The drone's top half guards four rotors, passes their air and closes onto the lower half. Heights are from the ground, radii from the centre line, in mm.

- Lower rim: radius 45.8 to 47, top at 18. Eight catch openings, 3.9 wide with their upper edge at 14.85, lie 15° to each side of 0, 90, 180 and 270°. Sixteen posts, 5.2° to each side of each opening's middle, rise behind the upper rim so that a pinch can't draw the hooks: 1.6 wide, radius 44.7 to 45.7, top at 19.6. Leave them room.
- Rotors: 32 mm discs at radius 27.5 on those four directions, top at 22.5.
- Lamp strips behind the openings: radius 44.4 to 44.65, top at 17.5. Keep them down.
- Sensor blocks at 45, 135, 225 and 315°: 7.6 wide, top at 17.9, rear face at radius 44.1, with a 4.3 mm tube behind the middle. Stop them moving inward.
- Cap on the centre line: 4.9 mm nose through the crown, 6.2 mm shoulder at 32.85. A thumb presses there with 30 N.

No 10 mm rod may pass. It must survive 1.5 m falls and come off for repairs. 200,000 a year.

Air wants an open dome and fingers a closed one. A honeycomb of 0.8 mm ribs, 1.1 mm deep, settles it: the largest cells open 8.1 mm radially, 8.8 mm along the slope. A 22.8 mm disc at the crown, open only for the cap's nose, rests on the cap's shoulder and passes the thumb's push down.

I injection-mould it in PP, which is tough in a fall and lets hooks bend. Every cell draws vertically. Above each of the eight hooks the rim has a recess, through which the mould's steel forms the hook's top, so no slide is needed.

A tab is 0.9 mm thick, and its hook catches about 0.6 mm of the lower rim's wall. If the rim's twist gives half of that, the strain is 1.5 × 0.9 × 0.3 / 3.35² = 3.6 %.

Short ribs end 0.5 mm above the lamp strips. Paired prongs, 3 mm to each side of a sensor's middle, pass its tube and stand behind its block.

The model, in FreeCAD:

```python
"""Upper cage."""

import math
import FreeCAD as App
import Part
from FreeCAD import Vector

DRAFT = 1
LEAN = math.tan(math.radians(DRAFT))
SHUT_OFF = 3  # the draft of the latch tabs, at whose edges the mould's halves shut on each other
SHUT_LEAN = math.tan(math.radians(SHUT_OFF))
WALL = 0.8
PLAY = 0.2  # between two moulded faces
RELIEF = 0.05
LEAD_IN = 0.3
RIM_R = 47
RIM_WALL = 1.2
RIM_IN = RIM_R - RIM_WALL
RIM_EDGE = 0.8
SPLIT_Z = 18
DOME = (55, 24.5, 16)
RIB_W = 0.8
RIB_DEPTH = 1.1
DISC_R = 11.4
DOME_BAND_R = 45.6
COLUMN = 22.5
NODES = [(DISC_R - RIB_W / 2, 11.3), (16.1, 9.6), (20, 13.9), (24.3, 9), (28.5, 16.1), (33, 8.4), (37.4, 13.6), (41.9, 10)]
RIM_NODE = 13.6
MAIN_CELLS = [(0, 1), (1, 3), (3, 5), (5, 7), (7, 8)]
SIDE_CELLS = [(0, 2), (2, 4), (4, 6), (6, 8)]
SLOTS, SLOT_W, SLOT_H, SLOT_FLANK, SLOT_CORNER = 12, 12.3, 2.15, 10, 0.9
LATCH_ANGLE = 15
LATCH_W = 3.9
LATCH_Z = 14.85
TAB_W, TAB_ROOT_W, TAB_T = 3.4, 5.6, 0.9
TAB_R = 45.6
TAB_END_Z, TAB_TOP = 13.7, 23.15  # a hook gives way by 0.6 mm, half by its tab and half by twisting the rim
HOOK_R, HOOK_Z, HOOK_LAND = 46.35, LATCH_Z - PLAY, 0.2
LEDGE_Z = 13.5
SENSOR_ANGLE = 45
STRIP_R = 44.4
POST_W = 1
SHIELD_D = 4.4
SHIELD_PLATE = 1.4
SHIELD_R = 45.5
PRONG_Y, PRONG_Z = 3, 16  # the prongs behind each sensor block, here called a shield
RING_D = 4.9
RING_HOLE = RING_D + 0.3
ARMS = {"right": 0, "rear": 90, "left": 180, "front": 270}


def polar(r, angle):
    return r * math.cos(math.radians(angle)), r * math.sin(math.radians(angle))


def turned(shape, angle):
    """A copy of a shape, turned about the cage's axis."""
    return shape.rotated(Vector(0, 0, 0), Vector(0, 0, 1), angle)


def height(dome, r):
    """Height of a dome's outer face at a radius."""
    a, b, rise = dome
    return SPLIT_Z + rise - b * (1 - math.sqrt(1 - (r / a) ** 2))


def dome_arc(dome, r0, r1, depth=0):
    """A dome's section from r0 to r1, at a depth under its outer face."""
    a, b, rise = dome
    centre = Vector(0, 0, SPLIT_Z + rise - b - depth)
    ellipse = Part.Ellipse(centre + Vector(a, 0, 0), centre + Vector(0, 0, b), centre)
    start, end = sorted(math.acos(r / a) for r in (r0, r1))
    return ellipse.toShape(start, end)


def rim_edge(dome, top, foot):
    """The rounding between a dome and the rim's outer face, as three points from the dome to the rim."""
    a, b, rise = dome
    inward = Vector(foot.z - top.z, 0, top.x - foot.x).normalize()
    low, high = top.x - 4, top.x
    for _ in range(60):
        r = (low + high) / 2
        on_dome = Vector(r, 0, height(dome, r))
        normal = Vector(r / a ** 2, 0, (on_dome.z - (SPLIT_Z + rise - b)) / b ** 2).normalize()
        centre = on_dome - normal * RIM_EDGE
        if (centre - top).dot(inward) > RIM_EDGE:
            low = r
        else:
            high = r
    return on_dome, centre + (normal - inward).normalize() * RIM_EDGE, centre - inward * RIM_EDGE


def cell_flank(nodes, inset, beyond=2):
    """One side of a cell that lies along +x, from beyond its inner to beyond its outer cross rib, moved inward from the middle of the ribs."""
    points = [Vector(*polar(r, a), 0) for r, a in nodes]
    ways = [(b - a).normalize() for a, b in zip(points, points[1:])]
    normals = [Vector(way.y, -way.x, 0) for way in ways]
    corners = [p + (m + n) * (inset / (1 + m.dot(n))) for p, m, n in zip(points[1:], normals, normals[1:])]
    start = points[0] + normals[0] * inset - ways[0] * beyond
    end = points[-1] + normals[-1] * inset + ways[-1] * beyond
    return [start, *corners, end]


def cell_opening(dome, band_r, rib_w, first, last, column):
    """The drafted opening of the honeycomb cell between two rings of nodes."""
    nodes = [(r, COLUMN - a if column % 2 else a) for r, a in [*NODES, (band_r + rib_w / 2, RIM_NODE)][first:last + 1]]
    outside, inside = height(dome, nodes[0][0]) + 0.2, height(dome, nodes[-1][0]) - (RIB_DEPTH + 1)
    neutral = (outside + inside + 2) / 2
    low_inset, high_inset = (rib_w / 2 - (z - neutral) * LEAN for z in (inside, outside))

    # The flanks, as a solid with flat sides
    outlines = []
    for z, inset in ((inside, low_inset), (outside, high_inset)):
        left = cell_flank(nodes, inset)
        outline = [Vector(p.x, -p.y, z) for p in left] + [Vector(p.x, p.y, z) for p in reversed(left)]
        outlines.append(outline + outline[:1])
    low, high = outlines
    faces = [Part.Face(Part.makePolygon(outline)) for outline in outlines]
    for k in range(len(low) - 1):
        faces.append(Part.Face(Part.makePolygon([low[k], low[k + 1], high[k + 1], high[k], low[k]])))
    flanks = Part.Solid(Part.Shell(faces))

    # The cross ribs bound it with cones, whose seams are turned away from the cell
    base, depth = Vector(0, 0, inside), outside - inside
    outer = Part.makeCone(nodes[-1][0] - low_inset, nodes[-1][0] - high_inset, depth, base)
    inner = Part.makeCone(nodes[0][0] + low_inset, nodes[0][0] + high_inset, depth, base)
    opening = flanks.common(turned(outer, 180)).cut(turned(inner, 180))
    return turned(opening, column * COLUMN)


def web(outline, width, free_end, lean=LEAN):
    """An upright rib with that (radius, height) outline, width thick at its free end, "top" or "bottom", and drafted from there."""
    low, high = min(z for _, z in outline) - 0.1, max(z for _, z in outline) + 0.1
    thin, thick = width / 2, width / 2 + (high - low) * lean
    below, above = (thick, thin) if free_end == "top" else (thin, thick)
    side = Part.makePolygon([Vector(r, -thick - 1, z) for r, z in outline + outline[:1]])
    rib = Part.Face(side).extrude(Vector(0, 2 * (thick + 1), 0))
    end = Part.makePolygon([Vector(0, y, z) for y, z in ((-below, low), (below, low), (above, high), (-above, high), (-below, low))])
    return rib.common(Part.Face(end).extrude(Vector(2 * RIM_R, 0, 0)))


def rim_slot():
    """One of the slots in the upper rim, open toward the split."""
    flank = math.tan(math.radians(SLOT_FLANK))
    x = RIM_IN - 0.8
    foot, head = SLOT_W / 2 + flank, SLOT_W / 2 - SLOT_H * flank
    outline = [(-foot, SPLIT_Z - 1), (foot, SPLIT_Z - 1), (head, SPLIT_Z + SLOT_H), (-head, SPLIT_Z + SLOT_H), (-foot, SPLIT_Z - 1)]
    slot = Part.Face(Part.makePolygon([Vector(x, y, z) for y, z in outline])).extrude(Vector(4, 0, 0))
    corners = [e for e in slot.Edges if e.BoundBox.XLength > 3 and e.CenterOfMass.z > SPLIT_Z + 1]
    return slot.makeFillet(SLOT_CORNER, corners)


def tab_face(z):
    """Radius of a latch tab's outer face."""
    return TAB_R - (z - LATCH_Z) * LEAN


def latch_places():
    return [angle + way * LATCH_ANGLE for angle in ARMS.values() for way in (1, -1)]


def latch_recess():
    """The recess in the upper rim through which the mould forms the top of a hook."""
    top = TAB_TOP + 1
    return web([(tab_face(SPLIT_Z), SPLIT_Z), (RIM_R + 2, SPLIT_Z), (RIM_R + 2, top), (tab_face(top), top)], LATCH_W, "bottom")


# Dome and rim.
outer_r, inner_r, hole_r = RIM_R - 4 * LEAN, RIM_IN - 4 * LEAN, RING_HOLE / 2
rim_foot = Vector(RIM_R, 0, SPLIT_Z)
on_dome, between, on_rim = rim_edge(DOME, Vector(outer_r, 0, height(DOME, outer_r)), rim_foot)
section = Part.Wire([
    dome_arc(DOME, hole_r, on_dome.x),
    Part.LineSegment(Vector(hole_r, 0, height(DOME, hole_r)), Vector(hole_r, 0, height(DOME, hole_r) - RIB_DEPTH)).toShape(),
    dome_arc(DOME, hole_r, inner_r, RIB_DEPTH),
    Part.LineSegment(Vector(inner_r, 0, height(DOME, inner_r) - RIB_DEPTH), Vector(RIM_IN, 0, SPLIT_Z)).toShape(),
    Part.LineSegment(Vector(RIM_IN, 0, SPLIT_Z), rim_foot).toShape(),
    Part.LineSegment(rim_foot, on_rim).toShape(),
    Part.Arc(on_rim, between, on_dome).toShape(),
])
cage = Part.Face(section).revolve(Vector(0, 0, 0), Vector(0, 0, 1), 360)

# Honeycomb.
cells = [cell_opening(DOME, DOME_BAND_R, RIB_W, *rings, column) for column, group in enumerate((MAIN_CELLS, SIDE_CELLS)) for rings in group]
cage = cage.cut([turned(cell, k * 360 / 8) for k in range(8) for cell in cells])
slot = rim_slot()
cage = cage.cut([turned(slot, k * 360 / SLOTS) for k in range(SLOTS)])

# Latches: a root behind the rim, the recess, and a tab with its hook. The tab's tip is bevelled to pass the lamp strip.
back = lambda z: (tab_face(z) - TAB_T, z)
in_rim = lambda z: [(TAB_R - 0.2, TAB_TOP), (RIM_IN + 0.3, TAB_TOP - 0.6), (RIM_IN + 0.3, z)]
root = web([back(SPLIT_Z), back(TAB_TOP), *in_rim(SPLIT_Z)], TAB_ROOT_W, "bottom")
tab = web([back(SPLIT_Z + 1), back(HOOK_Z), (TAB_R - TAB_T / 2, TAB_END_Z), (TAB_R, TAB_END_Z), (HOOK_R, HOOK_Z - HOOK_LAND), (HOOK_R, HOOK_Z),
           (tab_face(HOOK_Z), HOOK_Z), (tab_face(SPLIT_Z + 1), SPLIT_Z + 1)], TAB_W, "bottom", SHUT_LEAN)
keeper = web([(STRIP_R - PLAY, SPLIT_Z), (STRIP_R - PLAY - 0.1, TAB_TOP + 0.05), *in_rim(SPLIT_Z)], WALL, "bottom")  # keeps the lamp strip down
recess = latch_recess()
cage = cage.fuse([turned(root, angle) for angle in latch_places()]).removeSplitter()
cage = cage.fuse([turned(keeper, angle) for angle in latch_places()]).removeSplitter()
cage = cage.cut([turned(recess, angle) for angle in latch_places()])
cage = cage.fuse([turned(tab, angle) for angle in latch_places()]).removeSplitter()

# Prongs that come down over and behind each sensor block, and stop it moving inward
face, over = SHIELD_R - SHIELD_PLATE - 0.15, LEDGE_Z + SHIELD_D + PLAY
heel = face - POST_W
prong = web([(face, over), (face - RELIEF, PRONG_Z + 0.5), (face - LEAD_IN, PRONG_Z), (heel, PRONG_Z), (heel - 0.15, height(DOME, heel) - RIB_DEPTH + 0.3), *in_rim(over)], WALL, "bottom")
prongs = [turned(prong.translated(Vector(0, way * PRONG_Y, 0)), turn + SENSOR_ANGLE) for turn in ARMS.values() for way in (1, -1)]
cage = cage.fuse(prongs).removeSplitter()

result = cage
Part.show(result)
```
